Each wheel of a pallet shuttle turns with a shaft in two bearings, and this part carries those bearings in the frame. Take its outer end face as zero and measure inward.

The frame's side plate is 7.94 thick, with its outer face at 8. It has a bore of 84.4 and four M8 threads in a square on a 102 circle. Screws go in from outside. The wheel's inner face turns 10 mm outside zero.

The outer bearing, a 6306 (72 x 19), lies from 7 to 26 and must locate the shaft. The inner one, a 6206 (62 x 16), lies from 97 to 113 and must float. Behind the plate there is room for a radius of 45 and a length up to 125, except that from 100 to 104 the skirt of a lowered deck hangs 42 above the axis.

The wheel presses upward with 4.3 kN, 35 mm outside zero. Dust is normal, and both bearings are sealed (2RS). 600 a year.

The wheel hangs outside its bearings, so the outer one carries 4.3 x 140 / 88.5 = 6.8 kN and the inner one 2.5 kN. They must be in line, and a turned housing with both seats bored in one pass from the mouth gives that. I use S355.

The 72.02 bore ends in a shoulder at 26. A groove for a bore circlip sits just before 7, so the 6306 is held both ways. The 62.02 bore runs straight through to 116 and leaves the 6206 free to slide.

Outside, an 84 spigot enters the plate's bore and takes the radial load if the flange slips, and the barrel behind narrows to 74, with a 6 mm wall. The flange is 118 across and 8 thick. About the plate's outer face the wheel's moment is 185 N m, or some 1.3 kN on each of two screws 72 from the others. Low-headed screws clear the wheel.

The model, in OpenSCAD:

```openscad
// Wheel housing.

$fn = 192;

BEARING_D = 62;
BIG_BEARING_D = 72;
BIG_BEARING_W = 19;
SEAT_PLAY = 0.02;
BIG_BORE_GROOVE = [75, 2.65];
LEAD_IN = 1;
// a wheel in a located 6306 and a floating 6206
WHEEL_SPIGOT = [84, 34];
WHEEL_BARREL = [74, 116];
WHEEL_FLANGE = [118, 8];
WHEEL_PCD = 102;
WHEEL_BEARING_ZS = [7, 97];
CLEAR_M8 = 9;
eps = 0.01;

function bolt_square(pcd) =
    [for (x = [-1, 1], y = [-1, 1]) [x, y] * pcd / sqrt(8)];

mouth = WHEEL_BEARING_ZS[0];

module housing_profile() {
    flange_r = WHEEL_FLANGE[0] / 2;
    spigot_r = WHEEL_SPIGOT[0] / 2;
    barrel_r = WHEEL_BARREL[0] / 2;
    big_bore_r = (BIG_BEARING_D + SEAT_PLAY) / 2;
    bore_r = (BEARING_D + SEAT_PLAY) / 2;
    groove_r = BIG_BORE_GROOVE[0] / 2;
    shoulder = mouth + BIG_BEARING_W;

    polygon([
        // flange, spigot and barrel
        [flange_r - LEAD_IN, 0],
        [flange_r, LEAD_IN],
        [flange_r, WHEEL_FLANGE[1]],
        [spigot_r, WHEEL_FLANGE[1]],
        [spigot_r, WHEEL_SPIGOT[1] - LEAD_IN],
        [spigot_r - LEAD_IN, WHEEL_SPIGOT[1]],
        [barrel_r, WHEEL_SPIGOT[1]],
        [barrel_r, WHEEL_BARREL[1] - LEAD_IN],
        [barrel_r - LEAD_IN, WHEEL_BARREL[1]],
        // bearing seats, from the top down
        [bore_r, WHEEL_BARREL[1]],
        [bore_r, shoulder + LEAD_IN],
        [bore_r + LEAD_IN, shoulder],
        [big_bore_r, shoulder],
        // retaining ring groove
        [big_bore_r, mouth],
        [groove_r, mouth],
        [groove_r, mouth - BIG_BORE_GROOVE[1]],
        [big_bore_r, mouth - BIG_BORE_GROOVE[1]],
        [big_bore_r, LEAD_IN],
        [big_bore_r + LEAD_IN, 0]
    ]);
}

module housing() {
    difference() {
        rotate_extrude() housing_profile();
        for (p = bolt_square(WHEEL_PCD))
            translate([p[0], p[1], -eps])
                cylinder(d = CLEAR_M8, h = WHEEL_FLANGE[1] + 2 * eps);
    }
}

housing();
```
